An engine stands on a steel bed on rubber mounts. Its silencer hangs behind the bed on two arms, and must shake with the engine.

Each arm, measured from the bed's rear upper edge:
- The bed is 4 mm steel, with its rear edge folded down by 28.
- The silencer's boss face is 105 behind, with an M8 thread 22 below the edge, its axis level and pointing back.
- A wrapped exhaust pipe, 36 in diameter, crosses under one of the two arms, centred 23.5 behind and 45 below.
- Load: 100 N up and down, shaking included, acting 180 behind the edge.
- The silencer is hot, and the bolt is put in from the front.
- Sideways there is 25 mm of room on each side of the bolt's axis.

The yearly need is 400.

The load shakes up and down, so the arm is a plate standing on edge. It is 4 mm S235, like the bed: it can be welded to it, and the silencer's heat doesn't harm it.

The plate lies on the bed for 50 mm and hooks 20 mm down over the folded edge, which places it for welding. Behind the bed its underside stays 20 mm below the datum, 7 mm above the wrapped pipe, and only drops to the bolt's height once past it. To keep its depth there, it rises 24 mm above the bed. At the shallowest place behind the bed, about 37 mm deep, the load gives 13.5 N m / 908 mm³ = 15 MPa.

The end is bent square into a tab with a 9 mm hole, 21 mm to the side, so the bolt's head is clear of the plate. The silencer's overhang of 75 mm twists the tab with 7.5 N m, about 35 MPa.

The model, in FreeCAD:

```python
"""Silencer arm. Welded over the bed's rear corner, which is its origin; it arches over the exhaust, and its tab takes one of the silencer's bolts."""

import math

import FreeCAD as App
import Part
from FreeCAD import Vector

CLEAR = {3: 3.4, 4: 4.5, 5: 5.5, 6: 6.6, 8: 9, 10: 11, 12: 13.5, 16: 17.5, 20: 22}
BODY_X = 950
RAIL_LOW = 383
MOUNT_H = 30
BED_T = 4
BED_XS = (440, 830)
BED_TOP = RAIL_LOW + MOUNT_H + BED_T
SILENCER_Z = 372
SILENCER_BOSS, SILENCER_FACE, SILENCER_ARM_T = (64, 23), -15, 4

SILENCER_TAB = 21

t, reach, z = SILENCER_ARM_T, BODY_X + SILENCER_FACE - BED_XS[1], SILENCER_Z + SILENCER_BOSS[1] - BED_TOP

# The section of the folded sheet: t thick, with inner radius t
low, width = -50, 100
tab_end = SILENCER_TAB + 13
bend_x, bend_y = reach - 2 * t, 2 * t
s = math.sqrt(0.5)
outer_mid = Vector(bend_x + 2 * t * s, bend_y - 2 * t * s, low)
inner_mid = Vector(bend_x + t * s, bend_y - t * s, low)

a = Vector(-50, 0, low)
b = Vector(bend_x, 0, low)
c = Vector(reach, bend_y, low)
d = Vector(reach, tab_end, low)
e = Vector(reach - t, tab_end, low)
f = Vector(reach - t, bend_y, low)
g = Vector(bend_x, t, low)
h = Vector(-50, t, low)
section = Part.Wire([
    Part.LineSegment(a, b).toShape(),
    Part.Arc(b, outer_mid, c).toShape(),
    Part.LineSegment(c, d).toShape(),
    Part.LineSegment(d, e).toShape(),
    Part.LineSegment(e, f).toShape(),
    Part.Arc(f, inner_mid, g).toShape(),
    Part.LineSegment(g, h).toShape(),
    Part.LineSegment(h, a).toShape(),
])
sheet = Part.Face(section).extrude(Vector(0, 0, width))

# The arm's outline, seen from the side
outline = [(-50, 0), (0, 0), (0, -20), (45, -20), (reach - 25, z - 20), (reach, z - 20), (reach, z + 20), (reach - 20, z + 20), (30, 24), (0, 24), (-50, 10)]
side = Part.makePolygon([Vector(px, -50, pz) for px, pz in outline + outline[:1]])
arm = sheet.common(Part.Face(side).extrude(Vector(0, 100, 0)))

# The silencer's bolt hole
hole = Part.makeCylinder(CLEAR[8] / 2, t, Vector(reach, SILENCER_TAB, z), Vector(-1, 0, 0))

result = arm.cut(hole)
Part.show(result)
```
